This piece joins the two legs of a caster fork to its swivel stem. Taking the stem's axis and the piece's upper face as datums, the stem brings a 16 mm spigot and a 32 mm collar that rests on that face; the legs are 4 mm stainless plates whose inner faces stand 38 mm to each side, with top edges running from 53 mm behind the axis to 36 mm ahead; and the tyre's top comes within 15 mm below the datum face. Kerbs and bumps pass up to 117 N m, about the wheel's axis direction, from the legs to the stem, outdoors and wet, in 200 machines a year.

The legs and the stem set the outline, 89 x 76 mm, so the real choice is thickness. Half of the 117 N m comes up each leg and twists its half of the plate. With 8 mm that is 58,500 / (89 x 8² / 3) = 31 MPa, which leaves a wide margin for the hole and the welds. It also leaves 7 mm above the tyre for mud and grass.

The piece is flat 304, laser-cut and tumbled, and it welds to the stainless legs and stem without a change of filler. A folded one-piece fork would save two seams, but 8 mm plate is too much to fold for legs that need only 4.

The 16.2 mm hole lets the spigot drop in and centre itself, while the collar sets it square. After welding, the fork is passivated.

CAD program (FreeCAD, mm):

```python
"""Fork crown. The origin is on the stem's axis in the lower face, so the brief's datum face is at z = 8; x points forward."""

import FreeCAD as App
import Part
from FreeCAD import Vector

FORK_T = 4
FORK_W = 84
CROWN_T = 8
CROWN_X = (-53, 36)

width = FORK_W - 2 * FORK_T
crown = Part.makeBox(CROWN_X[1] - CROWN_X[0], width, CROWN_T, Vector(CROWN_X[0], -width / 2, 0))
stem_hole = Part.makeCylinder(16.2 / 2, CROWN_T + 2, Vector(0, 0, -1))

result = crown.cut(stem_hole)
Part.show(result)
```
